Each of the four ball checks in a diaphragm pump needs a replaceable seat; that makes 20,000 a year. Liquid flows upwards through it. A loose 44.45 mm PTFE ball closes it.

Measure from the seat's middle plane. The casings above and below each have a recess 71 mm across and 3.5 mm deep, which together enclose the rim. A 59 × 2 mm O-ring seals against a flat land in each recess, between radii of 29 and 33 mm. The closed ball's centre must lie 4.5 mm above the middle plane; ribs stop it 10 mm higher. Solids of 4 mm must pass. Below, there is a bore of 57 mm, clear to 22 mm under the middle plane.

With 8.4 bar above and none below, the load inside the O-ring is 0.84 × π × 30.5² = 2.5 kN. The liquids are dilute acids, plating baths and waste water at 5 to 60 °C. Fitters change seats with hand tools.

Polypropylene suits dilute acids, and injection moulding forms the cone and both O-ring grooves in one shot, clear of the parting lines.

The ball rests on a cone at 35° to the axis. It touches at a radius of 22.2 × cos 35° = 18.2 mm, safely outside the 17 mm radius of the bore. At full lift the gap is 10 × sin 35° = 5.7 mm, so 4 mm solids pass. The cone also drains into the bore.

A skirt runs down to 18 mm below the middle plane. It backs the lip where the ball tries to spread it, and still clears the bottom of the bore by 4 mm. Cone and skirt are both about 5 mm thick, so they cool evenly.

The rim is 70 mm across and 7 mm thick. It has 0.5 mm of float all round, which allows for casings that are slightly out of line. Grooves 1.5 mm deep squeeze the 2 mm O-rings by 25%, and leave 4 mm of plastic between them.

The part in OpenSCAD (millimetres):

```openscad
// Seat. A funnel that drains, stiffened by a skirt, with an O-ring groove in each face of its rim.

$fn = 180;
eps = 0.01;

WELL_R = 29;
SEAT_R = 35;
SEAT_H = 7;
SEAT_BORE = 34;
SEAT_LIP_Z = -10;
SEAT_ANGLE = 35;
SEAT_SKIRT = 18;
SEAT_RING = 59;
SEAT_CORD = 2;
SEAT_GROOVE = [2.7, 1.5];  // face seals, squeezed 25%

h = SEAT_H / 2;
bore = SEAT_BORE / 2;
outer = SEAT_RING / 2 + SEAT_CORD;
width = SEAT_GROOVE[0];
deep = SEAT_GROOVE[1];
mouth = bore + (h - SEAT_LIP_Z) * tan(SEAT_ANGLE);
flare = 0.1 * (deep + eps) / deep;

function xy(p) = [p[0], p[1]];
function unit(v) = v / norm(v);

// The arc of radius r that rounds corner p on the way from a to b.
function arc(a, p, b, r, steps = 16) =
    let (
        u = unit(a - p),
        v = unit(b - p),
        angle = acos(u * v),
        centre = p + unit(u + v) * r / sin(angle / 2),
        start = p + u * r / tan(angle / 2) - centre,
        from = atan2(start[1], start[0]),
        sweep = (180 - angle) * sign(u[1] * v[0] - u[0] * v[1])
    )
    [for (i = [0 : steps])
        centre + r * [cos(from + sweep * i / steps), sin(from + sweep * i / steps)]];

// A round body about Z from its half section; a third number rounds that corner.
module revolved(points) {
    n = len(points);
    rotate_extrude()
        polygon([
            for (i = [0 : n - 1])
                let (p = points[i])
                each len(p) == 3
                    ? arc(xy(points[(i + n - 1) % n]), xy(p), xy(points[(i + 1) % n]), p[2])
                    : [p]
        ]);
}

module groove() {
    revolved([
        [outer - width, h - deep, 0.4],
        [outer, h - deep, 0.4],
        [outer + flare, h + eps],
        [outer - width - flare, h + eps]
    ]);
}

module seat() {
    difference() {
        revolved([
            [bore - 0.1, -SEAT_SKIRT],
            [bore + 4.8, -SEAT_SKIRT],
            [bore + 5.2, SEAT_LIP_Z - 2, 4],
            [WELL_R - 1, -h],
            [SEAT_R, -h],
            [SEAT_R - 0.1, h],
            [mouth, h],
            [bore, SEAT_LIP_Z]
        ]);
        groove();
        mirror([0, 0, 1]) groove();
    }
}

seat();
```
